A carriage with 190 mm of stroke has to report three things: too low, too high, and parked. Design the flag that it carries past the sensors.

With the carriage at its lowest, measure X from the sensors' mounting face, Y from the rail's centre plane, and Z from midway between the carriage's two M3 threads. These are in its side face at Y 20, X 19.25, Z ±4.5; that face spans X 9 to 23.5.

- Two slotted switches: slots 5 wide, centred on X 6; beams at Y 28, Z −8.75 and 198.75; slot bottoms at Y 33; bodies start at Y 26. Each must trip 0.75 mm past its end of the stroke.
- Reflective sensor: front at X 3.5, aimed at Y 26, Z −2.5, range 1 to 4 mm. It must see the flag over the lowest 5.5 mm only.

There is no load except acceleration. Cleanroom, 120 a year.

All three signals can come from one rectangular vane. Its lower edge must be 0.75 mm above the low beam, at Z −8, and its upper edge reaches Z 8 for the same margin at the top. That makes it 16 mm long. The lower edge also leaves the park sensor's spot after exactly 5.5 mm.

I cut it from 1 mm 304 stainless and fold it once into an L, with a 1 mm inside radius. The bare metal blocks the beams and reflects to the park sensor, with no coating to shed.

The vane is centred in the switch slots, 2 mm clear on each side. It reaches Y 31, which is 3 mm past the beams and 2 mm short of the slot bottoms. Its face stands 2 mm from the park sensor, inside the range.

The foot lies flat on the carriage, with two 3.4 mm holes.

CAD program (CadQuery, mm):

```python
"""Scan flag. Its vane enters a limit switch at each end of the stroke, and faces the park sensor at the low one.
Here the sensors' mounting face is at X 10, and the middle between the carriage's two threads at Z 42; Y is the brief's."""

import cadquery as cq

CLEAR = {2: 2.4, 2.5: 2.9, 3: 3.4, 4: 4.5, 5: 5.5}
FLAG_T = 1
SIDE_T = 10
BLOCK_TOP = 25
CARRIAGE_W = 40
SADDLE_T = 8.5
VANE_Z = 42
VANE_L = 16
VANE_SCREWS = 9
VANE_REACH = 31
SWITCH_SLOT = 6

VANE_X, VANE_BACK = SIDE_T + SWITCH_SLOT - FLAG_T / 2, BLOCK_TOP + SADDLE_T

side = CARRIAGE_W / 2
flag = (
    cq.Workplane("XY", origin=(0, 0, VANE_Z))
    .moveTo(VANE_BACK, side)
    .lineTo(VANE_BACK, side + FLAG_T)
    .lineTo(VANE_X + 2 * FLAG_T, side + FLAG_T)
    .tangentArcPoint((VANE_X + FLAG_T, side + 2 * FLAG_T), relative=False)
    .lineTo(VANE_X + FLAG_T, VANE_REACH)
    .lineTo(VANE_X, VANE_REACH)
    .lineTo(VANE_X, side + 2 * FLAG_T)
    .tangentArcPoint((VANE_X + 2 * FLAG_T, side), relative=False)
    .close()
    .extrude(VANE_L / 2, both=True)
)

vane_holes = (
    cq.Workplane("ZX", origin=(BLOCK_TOP + SADDLE_T / 2, side + FLAG_T, VANE_Z))
    .rarray(VANE_SCREWS, 1, 2, 1)
    .circle(CLEAR[3] / 2)
    .extrude(-FLAG_T)
)

result = flag.cut(vane_holes)
```
